The outer bolts of a coil turnstile's slewing ring are retightened through holes in the turning deck above them. Between services these holes have to be closed, and this part closes one pair.

- The two holes are 40 across, at radius 489 from the slewing axis and 10° apart. The deck's top is flat.
- The fixed ring lies only 7 below the deck, so a finger in an open hole could be sheared off when the deck turns. It must not be possible to open the guard without a tool.
- Grit and steel slivers must stay out of the ring.
- Someone may step on it: 1 kN over a hole.
- Other bolt heads on the deck reach out to radius 430.
- It comes off about every 2,000 working hours.
- 20 a year.

The two holes are 2 × 489 × sin 5° = 85 apart, close enough for one plate to cover both. It is a strip with round ends, 190 × 60, laser cut from 3 mm S235 and zinc plated.

The width covers each hole with at least 8 mm to spare. The inner edge lies at radius 459, well clear of the other bolt heads.

For a foot on one hole I take the 60 mm strip across a 40 mm span. The moment is 1 kN × 40 / 4 = 10 N m and the stress 111 N/mm², about half of yield, so 3 mm is enough.

Two M8 screws, 160 apart, hold it and need a spanner. They stand beyond the holes, with 13 mm of deck left between thread and hole. With no bends and no countersinks, the part is finished on the laser apart from its plating.

The part in build123d (millimetres):

```python
"""Bolt guard."""

from build123d import *

GUARD_T = 3
BOLT_GUARD = (190, 60)
BOLT_GUARD_SCREWS = 160
THREAD = {4: (0.7, 4.5), 5: (0.8, 5.5), 6: (1, 6.6), 8: (1.25, 9), 10: (1.5, 11), 12: (1.75, 13.5), 16: (2, 17.5), 20: (2.5, 22), 24: (3, 26), 30: (3.5, 33)}


def pair(x=0, y=0):
    return [Pos(s * x / 2, s * y / 2) for s in (-1, 1)]


with BuildPart() as guard:
    with BuildSketch():
        SlotOverall(*BOLT_GUARD)
    extrude(amount=GUARD_T)
    with Locations(*pair(x=BOLT_GUARD_SCREWS)):
        Hole(THREAD[8][1] / 2)

result = guard.part
```
